The electrics box of a wheeled gait trainer hangs behind the base's rear cross member, and two of these carry it. Datum: the member's flat rear face, y = 0 pointing rearward, and its mid-height. The member is a painted S235 tube, 76.2 mm high with a 4.8 mm wall.

The box weighs about 6 kg. Its floor is 1.9 mm sheet and lies 12.7 mm above mid-height. On each carrier's centre line the floor has two 7 mm holes, at y = 159.2 and 199.2, for M5 blind rivet nuts that grip 3 to 5.5 mm in all. The two carriers stand 214 mm apart. Nothing may show behind the box, which ends at y = 264. Indoor use, wiped daily. We need 10 a year.

A 6 kg box asks little strength: 30 N at 179 mm is 5.4 N m for each carrier. What settles the section is the joint at each end.

I use S235 square tube, 25.4 mm with a 1.6 mm wall, because it welds straight to the steel member and is coated with it. Half its height is 12.7 mm, so a tube centred on the member puts its top exactly under the box floor. Bending stress is 5.4 N m / 1.14 cm³, about 5 MPa.

The wall and the 1.9 mm floor make 3.5 mm, inside the rivet nuts' grip. The two 7 mm holes go through the top wall only.

The tube is sawn square to 230 mm. That leaves 31 mm beyond the last hole and keeps the end, with a plug in it, hidden under the box.

The model, in build123d:

```python
"""Outrigger. It begins on the member's rear face, y = 0."""

from build123d import *

MEMBER_W = 101.6
OUTRIGGER_W, OUTRIGGER_WALL, OUTRIGGER_R, OUTRIGGER_L = 25.4, 1.6, 3, 230  # two carry the electrics box behind the member
COLUMN_Y = 625  # the member's middle, measured rearward from the wearer's hip axis, as BOX_FRONT is
BOX_FRONT = 810
BATTERY_Y = BOX_FRONT + 45
BATTERY_BOLTS = (214, 40)
RIVET_NUT_D = 7
DOWN = (Align.CENTER, Align.CENTER, Align.MAX)
Y = Vector(0, 1, 0)


def drilled(d, depth):
    Cylinder(d / 2, depth, align=DOWN, mode=Mode.SUBTRACT)


def tube_section(width, height, wall, radius):
    with BuildSketch() as section:
        RectangleRounded(width, height, radius)
        RectangleRounded(width - 2 * wall, height - 2 * wall, radius - wall, mode=Mode.SUBTRACT)
    return section.sketch


with BuildPart() as tube:
    extrude(Plane.XZ * tube_section(OUTRIGGER_W, OUTRIGGER_W, OUTRIGGER_WALL, OUTRIGGER_R), amount=OUTRIGGER_L, dir=Y)
    with Locations((0, BATTERY_Y - COLUMN_Y - MEMBER_W / 2, OUTRIGGER_W / 2)), GridLocations(0, BATTERY_BOLTS[1], 1, 2):
        drilled(RIVET_NUT_D, OUTRIGGER_WALL)

result = tube.part
```
